A robot's elbow shaft turns the forearm link through this coupling, with up to 31 N m and some 25 N m of tipping load. From the shaft's top face, the shaft is a 20.02 mm square with 5 mm corners for 15 mm down, with four M4 threads at 12 x 12 mm; the link's hub sits 5 mm above that face on four M5 screws at (3, ±21.5) and (20, ±21.5) from the axis. A fixed cover lies 4 mm below the face with a 35.5 mm hole round the shaft, a fixed plate follows at 15.5 mm, and a cable liner of 7.9 mm comes up the middle; 60 are needed yearly.

Torque goes through the square, so a boss runs down it through the cover's hole. It is 34 mm across, clear of the hole by 0.75 mm a side, and 14.5 mm of square engages, ending 1 mm above the fixed plate. The square hole is 0.02 mm under the shaft and is pressed on, so there is no play. At 31 N m each half flat bears about 2.3 kN on 5 x 14.5 mm, or 32 MPa on average and about twice that at its outer end, which aluminium takes easily.

Above the cover the piece widens to a 70 mm disc, 8 mm thick. That gives the M5 screws over eight turns of thread and leaves 3 mm of metal outside the farthest hole, or 1 mm at the chamfered top edge. The threads pass beside the boss, so they can go right through.

Four countersunk M4 screws draw the disc down on the shaft and leave the top flat for the hub. An 8 mm bore passes the liner. The blank is turned; the square and the holes are milled.

The part in CadQuery (millimetres):

```python
"""Hub disc. z points up the shaft's axis; the shaft's top face lies at z = 47 (J3_TOP), and the link's hub sits at z = 52."""

import cadquery as cq

CLEARANCE = {2.5: 2.9, 3: 3.4, 4: 4.5, 5: 5.5, 6: 6.6, 8: 9, 10: 11}
LEAD_IN = 0.5
DRIVE_SQUARE, SQUARE_BOLTS, DISC_D, DISC_BOTTOM, DISC_TOP = 20, 12, 70, 44, 52
DISC_BOSS_D, DISC_BOSS_END = 34, 32.5
HUB_BOLTS = [(x, y) for x in (3, 20) for y in (-21.5, 21.5)]

J3_TOP = DISC_BOTTOM + 3

boss = (
    cq.Workplane("XY", origin=(0, 0, DISC_BOSS_END))
    .circle(DISC_BOSS_D / 2)
    .extrude(DISC_BOTTOM - DISC_BOSS_END)
    .faces("<Z").edges().chamfer(LEAD_IN)
)
drive = (
    cq.Workplane("XY", origin=(0, 0, DISC_BOSS_END))
    .rect(DRIVE_SQUARE, DRIVE_SQUARE)
    .extrude(J3_TOP - DISC_BOSS_END)
    .edges("|Z").fillet(5)
)

disc = (
    cq.Workplane("XY", origin=(0, 0, DISC_BOTTOM))
    .circle(DISC_D / 2)
    .extrude(DISC_TOP - DISC_BOTTOM)
    .faces("<Z").edges().chamfer(LEAD_IN)
    .faces(">Z").edges().chamfer(2)
    .union(boss)
    .cut(drive)
)

disc = (
    disc.faces(">Z").workplane(origin=(0, 0, DISC_TOP))
    .hole(8)
    .rarray(SQUARE_BOLTS, SQUARE_BOLTS, 2, 2)
    .cskHole(CLEARANCE[4], 2 * 1.12 * 4, 90)  # For an ISO 10642 head.
    .pushPoints(HUB_BOLTS)
    .hole(5)  # M5
)

result = disc
```
